- Purpose: joins a folding handle to the underside of a hand-held viewer and holds it at any angle by friction.
- Datum: the pivot axis, 15.5 mm below a flat wooden rail and square to its length.
- Rail: 2.5 mm round-head wood screws, 13 mm before and behind the pivot.
- Handle: ends in a steel leaf, 2 mm thick, an 18 mm disc about the pivot. The handle's shoulder begins 9.9 mm from the pivot and sweeps 95 degrees either way.
- Pivot pin: 6 mm shoulder, 8.2 mm long, stepping to a 4 mm end that is riveted over. Two 12.5 mm disc springs under its head take 1.0 mm of that length and press with 146 N.
- The friction must hold 0.3 N m at a coefficient of 0.15, on both faces of the leaf.
- Indoor handling, bare hands.
- 30,000 a year.

To hold 0.3 N m, the force must act at 300 / (2 x 146 x 0.15) = 6.8 mm from the pivot or more. Flat cheeks might touch anywhere, so each is embossed with a dome 14.5 mm across and 2 mm high. Only the rim outside it touches the leaf, at about 8 mm, which gives 0.35 N m.

Everything is one pressing in 1.2 mm DC01, a soft drawing steel, nickel plated against handling. Two 12 mm ears take the screws. Between them two 10 mm necks roll down into the cheeks, with 1.2 mm radii in the notches against tearing.

The cheeks are 19 mm across, which clears the handle's shoulder by 0.4 mm. One has a 6.15 mm hole for the pin's shoulder. The other has 4.15 mm, so the shoulder seats inside its dome and the riveting force doesn't squeeze the leaf.

The soft necks are the weak point: a hard sideways knock on the handle will bend them.

The part in FreeCAD (millimetres):

```python
"""Hinge bracket, drawn upside down: the base meets the rail at z = 0, and the pivot axis lies above it, along y at z = 15.5.
The near cheek, which takes the rivet's tenon, is at +y."""

from math import radians, sin, tan
import FreeCAD as App
import Part
from FreeCAD import Vector

BRACKET_SCREW = (2.5, 20)
CLEAR = {2: 2.2, 2.5: 2.7}
PIVOT_DROP = 15.5
CHEEK_D, NECK_W, EAR_D, EAR_PITCH, EAR_NECK, EAR_BLEND, NOTCH_R = 19, 10, 12, 26, 7, 2.5, 1.2
BRACKET_T, BRACKET_R, ROLL_ANGLE = 1.2, 0.8, 70
DOME_D, DOME_H, DOME_R, DOME_FILLET = 14.5, 2, 4, 0.3
LEAF_T = 2
RIVET_D = 6
TENON_D = 4
RIVET_PLAY = 0.15
CROWN_Y = LEAF_T / 2 + BRACKET_T + DOME_H

X, Y, Z = Vector(1, 0, 0), Vector(0, 1, 0), Vector(0, 0, 1)


def rounded(corners):
    """A face with a radius of its own at each corner."""
    points = [Vector(x, y, 0) for x, y, radius in corners]
    bends = []
    for i, (x, y, radius) in enumerate(corners):
        point = points[i]
        back = (points[i - 1] - point).normalize()
        ahead = (points[(i + 1) % len(points)] - point).normalize()
        half = back.getAngle(ahead) / 2
        start = point + back * (radius / tan(half))
        middle = point + (back + ahead).normalize() * (radius / sin(half) - radius)
        end = point + ahead * (radius / tan(half))
        bends.append((start, middle, end))
    edges = []
    for i, (start, middle, end) in enumerate(bends):
        edges.append(Part.makeLine(bends[i - 1][2], start))
        if corners[i][2]:
            edges.append(Part.Arc(start, middle, end).toShape())
    return Part.Face(Part.Wire(edges))


def edges_along(shape, axis):
    """The straight edges parallel to an axis."""
    return [
        e for e in shape.Edges
        if isinstance(e.Curve, Part.Line) and abs(e.tangentAt(e.FirstParameter).dot(axis)) > 0.9999
    ]


def centred_box(length, width, height, z=0):
    """A box centred on the z axis, standing at the given height."""
    return Part.makeBox(length, width, height, Vector(-length / 2, -width / 2, z))


def bracket_base():
    """The base with its two ears and their screw holes."""
    centre = Vector(-EAR_PITCH / 2, 0, 0)
    # the second ear is turned, so that both seams lie within the neck
    ear = Part.makeCylinder(EAR_D / 2, BRACKET_T, centre)
    base = centred_box(EAR_PITCH, EAR_NECK, BRACKET_T)
    base = base.multiFuse([ear, ear.rotated(Vector(), Z, 180)]).removeSplitter()
    blends = [e for e in edges_along(base, Z) if abs(e.CenterOfMass.x) < EAR_PITCH / 2 - 0.01]
    base = base.makeFillet(EAR_BLEND, blends)
    for x in (-EAR_PITCH / 2, EAR_PITCH / 2):
        base = base.cut(Part.makeCylinder(CLEAR[BRACKET_SCREW[0]] / 2, BRACKET_T + 2, Vector(x, 0, -1)))
    return base


def cheek_roots():
    """Where the cheeks' necks leave the base, with a radius in each notch."""
    height = BRACKET_R + BRACKET_T
    roots = centred_box(CHEEK_D, EAR_NECK, height).fuse(centred_box(NECK_W, CHEEK_D, height)).removeSplitter()
    notches = sorted(edges_along(roots, Z), key=lambda e: e.CenterOfMass.Length)[:4]
    return roots.makeFillet(NOTCH_R, notches)


def cheek_outline():
    """A cheek and its neck, about the pivot."""
    # turned about the pivot, so that the seam lies within the neck
    disc = Part.makeCylinder(CHEEK_D / 2, 2 * CROWN_Y, Vector(0, -CROWN_Y, PIVOT_DROP), Y)
    disc = disc.rotated(Vector(0, 0, PIVOT_DROP), Y, 180)
    cheek = disc.fuse(centred_box(NECK_W, 2 * CROWN_Y, PIVOT_DROP)).removeSplitter()
    corners = [e for e in edges_along(cheek, Y) if 1 < e.CenterOfMass.z < PIVOT_DROP - 1]
    return cheek.makeFillet(1, corners)


def bracket_fold():
    """The folded strip, from the base to beyond the cheeks' ends."""
    inner, outer = BRACKET_R, BRACKET_R + BRACKET_T
    near, far = LEAF_T / 2, LEAF_T / 2 + BRACKET_T
    top = PIVOT_DROP + CHEEK_D
    slope = tan(radians(ROLL_ANGLE))
    # where the faces of the base and of the roll would meet without a radius
    knee_in, knee_out = [EAR_NECK / 2 + 0.1 + r * tan(radians(45 + ROLL_ANGLE / 2)) for r in (inner, outer)]
    corners = [
        (0, 0, 0),
        (knee_out, 0, outer),
        (far, (knee_out - far) / slope, inner),
        (far, top, 0),
        (near, top, 0),
        (near, BRACKET_T + (knee_in - near) / slope, outer),
        (knee_in, BRACKET_T, inner),
        (0, BRACKET_T, 0),
    ]
    side = rounded(corners).extrude(Vector(0, 0, 2 * CHEEK_D))
    strip = side.fuse(side.mirror(Vector(), X)).removeSplitter()
    # the profile's x and y become y and z
    strip.Placement = App.Placement(Vector(-CHEEK_D, 0, 0), App.Rotation(Vector(1, 1, 1), 120))
    return strip


def dome(radius):
    """All that lies under one face of a dome, which runs out into the cheek's face at y = 0."""
    rim, below = DOME_D / 2 + DOME_FILLET, -BRACKET_T / 2
    profile = rounded([(0, below, 0), (rim, below, 0), (rim, 0, 0), (DOME_D / 2, 0, DOME_FILLET), (DOME_D / 2 - DOME_H, DOME_H, radius), (0, DOME_H, 0)])
    return profile.revolve(Vector(), Y, 360)


fold, outside, inside = bracket_fold(), dome(DOME_R), dome(DOME_FILLET)
outline = (
    cheek_outline()
    .fuse(centred_box(NECK_W, CHEEK_D, 2 * PIVOT_DROP, -PIVOT_DROP))
    .removeSplitter()
    .fuse(cheek_roots())
    .removeSplitter()
)
bracket = fold.common(outline).fuse(bracket_base()).removeSplitter()
for side, d in ((1, TENON_D), (-1, RIVET_D)):
    cheek_y = side * LEAF_T / 2
    turn = 90 - 90 * side
    outer_dome = outside.rotated(Vector(), X, turn).translated(Vector(0, cheek_y + side * BRACKET_T, PIVOT_DROP))
    inner_dome = inside.rotated(Vector(), X, turn).translated(Vector(0, cheek_y, PIVOT_DROP))
    rivet_hole = Part.makeCylinder((d + RIVET_PLAY) / 2, CROWN_Y, Vector(0, cheek_y, PIVOT_DROP), Vector(0, side, 0))
    bracket = bracket.fuse(outer_dome).cut(inner_dome).cut(rivet_hole).removeSplitter()

result = bracket
Part.show(result)
```
